Please design the outer cover of the right shoulder box on our small robot. It also holds the shoulder's angle sensor and hides the waist below. Datum: x outward from the robot's middle, y rearward, z up from the floor.

The box ends at x 20.0 with a rim 0.6 mm thick. Its outside corners (y, z) are (−6.5, 39.8), (6.5, 39.8), (6.5, 57), (−2.5, 57) and (−6.5, 53.3).

The arm's round cup, 7.8 mm across, turns through the plate on the axis y 1.5, z 49.5. The sensor measures 2.0 (along y) × 1.4 × 0.6 mm. Its face looks outward at x 20.95, centred 5.4 mm below that axis, and its leads go inward.

The waist block's outer face is at x 20.3, from y 0 to 6.4 and z 32 to 39.8. Cover it. Nothing may pass x 22.2, where the arm swings. Loads are knocks only. 20 a year.

One print does three jobs here: lid, sensor seat and waist armour. It is resin, painted to match the box.

The lid is 1.0 mm thick and follows the box's outline, with 0.12 mm chamfers that turn the joint into a neat seam. Two lips, 0.6 mm thick and 1 mm long, reach inside the rim at top and bottom with 0.05 mm of room and locate it.

The hole for the arm's cup is 8.3 mm, which gives 0.25 mm all round, enough between printed faces that move. The sensor sits in a window 2.06 × 1.46 mm right through the plate, so it goes in from behind with its leads.

The waist armour is a slab 1.35 mm thick, from z 32 to 39.6, and hangs from the lid by a neck 0.95 mm thick. It stands 0.05 mm off the waist block, close enough to be glued to it, so the neck does not carry a knock alone. Its outer face at x 21.7 stays clear of the arm.

The part in FreeCAD (millimetres):

```python
"""End plate right. It is drawn with x outward and mirrored at the end: the robot's right lies toward -x, so the brief's x values come out negative."""

import FreeCAD as App
import Part
from FreeCAD import Vector
import math

WALL = 0.6
SLIP = 0.05
CUP_ROOM = 8.3
HALL = (2.0, 1.4, 0.6)
HALL_PLAY = 0.06
SWING_Y = 1.5
SWING_Z = 49.5
BOX_X, END_X = (10.3, 20.0), 21.0
BOX_Y, BOX_Z = 6.5, (39.8, 57.0)
BOX = [(-BOX_Y, BOX_Z[0]), (BOX_Y, BOX_Z[0]), (BOX_Y, BOX_Z[1]), (-2.5, BOX_Z[1]), (-BOX_Y, 53.3)]
WAIST_X = (10.6, 20.3)
WAIST_BOTTOM = 32.0
SWING_SENSE_R = 5.4


def plate(ends, points):
    """Extrudes a polygon, drawn in (y, z), between two levels on x."""
    corners = [Vector(ends[0], y, z) for y, z in points]
    return Part.Face(Part.makePolygon(corners + corners[:1])).extrude(Vector(ends[1] - ends[0], 0, 0))


def block(xs, ys, zs):
    return Part.makeBox(xs[1] - xs[0], ys[1] - ys[0], zs[1] - zs[0], Vector(xs[0], ys[0], zs[0]))


def bore(at, ends, d, lead):
    """A hole along x with a lead-in at ends[0]."""
    start = Vector(ends[0], *at)
    way = Vector(math.copysign(1, ends[1] - ends[0]), 0, 0)
    hole = Part.makeCylinder(d / 2, abs(ends[1] - ends[0]), start, way)
    return hole.fuse(Part.makeCone(d / 2 + lead, d / 2, lead, start, way))


def hall_window(at, ends):
    y, z = (HALL[0] + HALL_PLAY) / 2, (HALL[1] + HALL_PLAY) / 2
    return block(ends, (at[0] - y, at[0] + y), (at[1] - z, at[1] + z))


SWING_SENSE = (SWING_Y, SWING_Z - SWING_SENSE_R)


def make_end_plate_left():
    end = plate((BOX_X[1], END_X), BOX)
    middle = (BOX_X[1] + END_X) / 2
    end = end.makeChamfer(0.12, [e for e in end.Edges if abs(e.CenterOfMass.x - middle) > 0.4])
    inner = BOX_Y - WALL - SLIP
    end = end.multiFuse([
        block((BOX_X[1] - 1, BOX_X[1]), (-2, inner), (BOX_Z[1] - WALL - 0.65, BOX_Z[1] - WALL - SLIP)),  # lips that locate it in the box
        block((BOX_X[1] - 1, BOX_X[1]), (-inner, 2), (BOX_Z[0] + WALL + SLIP, BOX_Z[0] + WALL + 0.65)),
    ]).removeSplitter()
    end = end.cut(bore((SWING_Y, SWING_Z), (END_X, BOX_X[1]), CUP_ROOM, lead=0.1))  # the shoulder link's cup passes freely
    return end.cut(hall_window(SWING_SENSE, (BOX_X[1], END_X)))


end = make_end_plate_left()

# side armour over the waist
armour = block((WAIST_X[1] + SLIP, END_X + 0.7), (0, BOX_Y), (WAIST_BOTTOM, BOX_Z[0] - 0.2))
bottom_corners = [
    e for e in armour.Edges
    if abs(e.CenterOfMass.z - WAIST_BOTTOM) < 0.01 and abs(e.CenterOfMass.y - BOX_Y / 2) > 3
]
armour = armour.makeFillet(0.4, bottom_corners)
hanger = block((WAIST_X[1] + SLIP, END_X + 0.3), (0, BOX_Y), (BOX_Z[0] - 0.4, BOX_Z[0] + 0.8))  # its hanger

end = end.multiFuse([armour, hanger]).removeSplitter()

result = end.mirror(Vector(0, 0, 0), Vector(1, 0, 0))
Part.show(result)
```
